- The user turns a laboratory tap with this part and reads from its direction whether the tap is open.
- Datum: the middle of a plain 8 mm hole that runs crosswise through the PTFE head of the tap's plug. The hole is 17.5 mm long, and the part must stay in it although PTFE creeps.
- It goes in endways through that hole.
- Load: 0.3 N m about the plug's axis, possibly from one finger on one end.
- Room: up to 30 mm to each side of the datum. The nearest glass is 13 mm from the hole's axis.
- Wet hands, splashes of solvent; autoclaved at 121 °C.
- Needed: 3,000 a year.

A bar 51 mm long shows its direction clearly and gives each finger about 22 mm of lever. PP withstands splashes and the autoclave. At 8 mm thick and solid it would mould with voids, so it is turned from rod.

The middle 20 mm is the press seat, 8.1 mm across for 0.1 mm of interference in the hole. It stands out a little over 1 mm on each side of the head. Since creep relaxes a press fit in PTFE, a diamond knurl 8 mm long keys it in place. The program draws the seat plain, so the knurl must be called for on the drawing and rolled into the seat's middle before the bar is pressed in.

The ends are 7.6 mm, so either can lead through the 8 mm hole. Between seat and ends the bar narrows to a waist of about 6.1 mm. One finger on one end pushes with 300 / 22.5 = 13 N, which bends the waist at about 5.5 MPa, well within PP's strength. A shallow groove marks off the last 6 mm at each end.

The part in CadQuery (millimetres):

```python
"""Handle."""

import cadquery as cq

HANDLE_L = 51
HANDLE_HOLE = 8
HANDLE_END_D, HANDLE_WAIST_D, HANDLE_SEAT_L, HANDLE_KNOB_L = 7.6, 6, 20, 6
HANDLE_PRESS = 0.1


def turned(profile):
    """Solid of revolution about Z from points (r, z), or (r, z, corner radius)."""
    points = [p[:2] for p in profile]
    sketch = cq.Sketch().polygon(points + points[:1])
    for p in profile:
        if len(p) > 2:
            corner = cq.selectors.NearestToPointSelector((p[0], p[1], 0))
            sketch = sketch.vertices(corner).fillet(p[2]).reset()
    return cq.Workplane("XZ").placeSketch(sketch).revolve(360, (0, 0, 0), (0, 1, 0))


def to_axis(profile):
    """An open profile, closed along the axis."""
    return [(0, profile[0][1]), *profile, (0, profile[-1][1])]


def handle_half():
    """From the press seat to one end."""
    seat, end, tip = (HANDLE_HOLE + HANDLE_PRESS) / 2, HANDLE_END_D / 2, HANDLE_L / 2
    flare, groove = HANDLE_SEAT_L / 2, tip - HANDLE_KNOB_L
    return [(seat, flare, 1), (HANDLE_WAIST_D / 2, flare + 3, 3),
            (end, groove - 0.6, 0.3), (end - 0.5, groove, 0.3), (end, groove + 0.6, 0.3), (end, tip, 0.7)]


half = handle_half()
result = turned(to_axis([(r, -z, corner) for r, z, corner in half[::-1]] + half))
```
